Inside a belt clamp, a toothed insert takes the pull of the belt's end and passes it to the clamp.

- Belt: HTD 5M, 30 wide, teeth down, pitch 5 mm, teeth 2.06 deep with 1.49 radius. It leaves the clamp in a straight line at one end.
- Clamp: 30 mm long with flat end faces, and a window right through it, 30.6 wide and 8.3 high. The end faces reach 4.2 mm below the window's floor.
- From the window's floor, the belt's underside between its teeth lies at 3.4 mm.
- The insert goes in through the window from one end.
- Pull: up to 900 N along the belt. The same insert is used at both ends of the slide that the belt pulls, so the belt may leave at either end.
- A plate presses the belt down from above.
- 600 a year.

The section is constant across the belt, so I extrude it in 6082-T6 and saw it into 30 mm pieces. Cutting round-bottomed grooves one by one 600 times a year makes no sense.

Six grooves fill the clamp's 30 mm, each 2.16 deep with a 1.56 radius, slightly larger than the belt's tooth. Below them 1.25 mm of floor remains.

Glue alone shouldn't carry the belt, so a lip at each end hooks 2 mm down over the clamp's end face, with 0.3 mm of play in all. The lip away from the pull does the work: 900 N over 30 × 1.85 mm is 16 MPa in shear, and the floor sees 900/(30 × 1.25) = 24 MPa in tension. But the clamp meets the lip about 1 mm below the floor's underside, so 1.625 mm below the floor's middle, and that bends the floor under the end groove: 900 × 1.625/(30 × 1.25²/6) = 187 MPa, or 211 MPa in all if neither glue nor plate helps. 6063-T6 is only sure to 170 MPa and could yield there, so I take 6082-T6, which is sure to 250 MPa. The lips' tops lie 2.16 mm below the belt's underside, so that the next tooth outside the clamp passes over them.

The part in FreeCAD (millimetres):

```python
"""Y belt comb, sawn from an extrusion in 6082-T6.

x runs along the belt from the clamp's middle, z across the belt from its middle.
y counts up from the underside of the axis' profile: the window's floor lies at y = 48.91.
"""

import math
import FreeCAD as App
import Part
from FreeCAD import Vector

PULLEY_HEIGHT = 33
BELT_CLAMP = dict(length=30, play=0.3, lip=2, comb=1.25)
BELT_5M = dict(pitch=5, land=0.57, groove=2.16, groove_r=1.56, tip_r=0.48)  # HTD 5M
HTD_FLANK = 7  # degrees
YA = dict(belt=BELT_5M, belt_width=30, teeth=25)


def outline(corners):
    """A face from corners (x, y), or (x, y, radius) where the corner is rounded."""
    ends = []
    for before, (x, y, *radius), after in zip(corners[-1:] + corners[:-1], corners, corners[1:] + corners[:1]):
        here = Vector(x, y, 0)
        if radius:
            a = (Vector(before[0], before[1], 0) - here).normalize()
            b = (Vector(after[0], after[1], 0) - here).normalize()
            half = math.acos(a.dot(b)) / 2
            leg, rise = radius[0] / math.tan(half), radius[0] / math.sin(half) - radius[0]
            ends.append((here + a * leg, here + (a + b).normalize() * rise, here + b * leg))
        else:
            ends.append((here,))
    edges = []
    for corner, following in zip(ends, ends[1:] + ends[:1]):
        if len(corner) == 3:
            edges.append(Part.Arc(*corner).toShape())
        if (following[0] - corner[-1]).Length > 1e-6:
            edges.append(Part.makeLine(corner[-1], following[0]))
    return Part.Face(Part.Wire(edges))


def mirrored(half):
    """The corners of a section, from those of its right half."""
    return half + [(-x, *rest) for x, *rest in reversed(half)]


def shifted(corners, dx, dy):
    return [(x + dx, y + dy, *r) for x, y, *r in corners]


def pitch_radius(belt, teeth):
    return teeth * belt["pitch"] / (2 * math.pi)


def round_tooth(depth, radius, *tip):
    """The corners (across, height) of an HTD tooth or groove that hangs under height 0."""
    flank = math.radians(HTD_FLANK)
    apex = depth - radius + radius / math.sin(flank)
    mouth = apex * math.tan(flank)
    return [(-mouth, 0, *tip), (0, -apex, radius), (mouth, 0, *tip)]


def belt_land(axis):
    """The height of the belt's underside between its teeth, on the slide's run."""
    return PULLEY_HEIGHT + pitch_radius(axis["belt"], axis["teeth"]) - axis["belt"]["land"]


def comb_section(axis):
    """The toothed plate that is bonded into a clamp; its lips take the belt's pull."""
    b, c, land = axis["belt"], BELT_CLAMP, belt_land(axis)
    length, pitch, depth = c["length"], b["pitch"], b["groove"]
    low = land - depth - c["comb"]
    groove = round_tooth(depth, b["groove_r"], b["tip_r"])
    teeth = [corner for k in range(length // pitch) for corner in shifted(groove, (k + 0.5) * pitch - length / 2, land)]
    inner, outer = (length + c["play"]) / 2, length / 2 + c["lip"]
    end = length / 2 + c["play"]
    ends = [(end, land), (end, land - depth), (outer, land - depth, 0.5)]
    return outline(teeth + mirrored([*ends, (outer, low - c["lip"], 0.5), (inner, low - c["lip"]), (inner, low)]))


axis = YA

comb = comb_section(axis).extrude(Vector(0, 0, axis["belt_width"]))
comb.translate(Vector(0, 0, -axis["belt_width"] / 2))

result = comb
Part.show(result)
```
